A floor-standing home battery, 550 mm wide and kept indoors at IP21, needs the part that forms its back and both sides, 2,000 a year. From the body's underside and back face it runs 840 mm up to the roof's lip and 244 mm forward to a removable cover; it wraps a floor plate with 4 mm rear corners, leaves both upper rear corners open for plug pockets 226 mm long, 50 deep and 140 high, and gives a full-height angle 15 mm of lap behind the cover seam on each side. About 115 W must leave without a fan, helped by air passing through the back, where two rails leave the middle 108 mm free, and two wall brackets bolt on 820 mm up and 160 mm apart, each pulled with about 100 N at a wall screw 50 mm higher.

Back and sides are one U of 1.9 mm DC01, cut by laser and folded twice, so the rear corners need no weld. At 2,000 a year a press tool would not pay. The inside bend radius is 4 mm, to match the floor plate's corners.

The pocket notches run out through the top edge. They stop 18 mm behind the front edge, which leaves a strip for the angle's 15 mm lap.

Thirty-six upright slots of 40 x 4 mm let air through, half of them low and half high, with about 650 mm from middle to middle of the two groups to drive the draught. Each half opens 18 x 157 = 2,800 mm². The slots spread over 84 mm, between the rails, and 4 mm keeps out the 12.5 mm probe of IP2X.

Two 8.7 mm holes take M6 press nuts from inside, so a pull draws them onto the sheet. Each bracket also bends the sheet with 100 N x 50 mm = 5 N·m, which needs a pull test.

The model, in CadQuery:

```python
"""Shell. Back and both sides in one U, notched for the pockets.

Heights count from the floor, 75 mm below the body's underside. x counts from the
cabinet's mid-depth toward the back, whose outer face is at 138 mm.
"""

import cadquery as cq

RIGHT, LEFT = -1, 1
SIDES = (RIGHT, LEFT)
WALL = 1.9
CLINCH = {3: (4.2, 6.3, 1.5), 4: (5.4, 7.9, 2), 6: (8.7, 11, 4)}  # shank, body, height
CLINCH_HOLE = {d: sizes[0] for d, sizes in CLINCH.items()}
DEPTH, WIDTH, BODY_H, CASTER_H = 276, 550, 850, 75
FRONT_X, BACK_X, SIDE_Y, TOP_Z = -DEPTH / 2, DEPTH / 2, WIDTH / 2, CASTER_H + BODY_H
SEAM_X = FRONT_X + 32
SHELL_R, ROOF_LIP = 4, 10
EAVES_Z = TOP_Z - ROOF_LIP
VENT_SLOT, VENT_PITCH, VENT_COUNT, VENT_ROWS = (40, 4), 10, 9, (160, 210, 810, 860)
POCKET_X, POCKET_H = FRONT_X + 50, 140
POCKET_Z = EAVES_Z - POCKET_H
POCKET_Y = SIDE_Y - 50
WALL_TIE_Y = 80
WALL_TIE_Z = 895


def block(length, width, radius):
    """A full-height block from the seam back, with its rear corners rounded."""
    return (
        cq.Workplane("XY", origin=(SEAM_X, 0, CASTER_H))
        .box(length, width, EAVES_Z - CASTER_H, centered=(False, True, False))
        .edges("|Z and >X")
        .fillet(radius)
    )


WALL_TIE_SPOTS = [(side * WALL_TIE_Y, WALL_TIE_Z) for side in SIDES]

length = BACK_X - SEAM_X
shell = block(length, WIDTH, SHELL_R + WALL).cut(block(length - WALL, WIDTH - 2 * WALL, SHELL_R))

pockets = (
    cq.Workplane("XY", origin=(POCKET_X, 0, POCKET_Z))
    .pushPoints([(0, side * (POCKET_Y + SIDE_Y) / 2) for side in SIDES])
    .box(BACK_X - POCKET_X, SIDE_Y - POCKET_Y, POCKET_H, centered=(False, True, False))
)
shell = shell.cut(pockets)

# Cooling air and vent gas pass between the back rails
back = cq.Workplane("YZ", origin=(BACK_X, 0, 0))
vents = (
    back.pushPoints([((k - VENT_COUNT // 2) * VENT_PITCH, z) for k in range(VENT_COUNT) for z in VENT_ROWS])
    .slot2D(*VENT_SLOT, 90)
    .extrude(5, both=True)
)
wall_ties = (
    cq.Workplane("YZ", origin=(BACK_X, 0, 0))
    .pushPoints(WALL_TIE_SPOTS)
    .circle(CLINCH_HOLE[6] / 2)
    .extrude(5, both=True)
)

result = shell.cut(vents).cut(wall_ties)
```
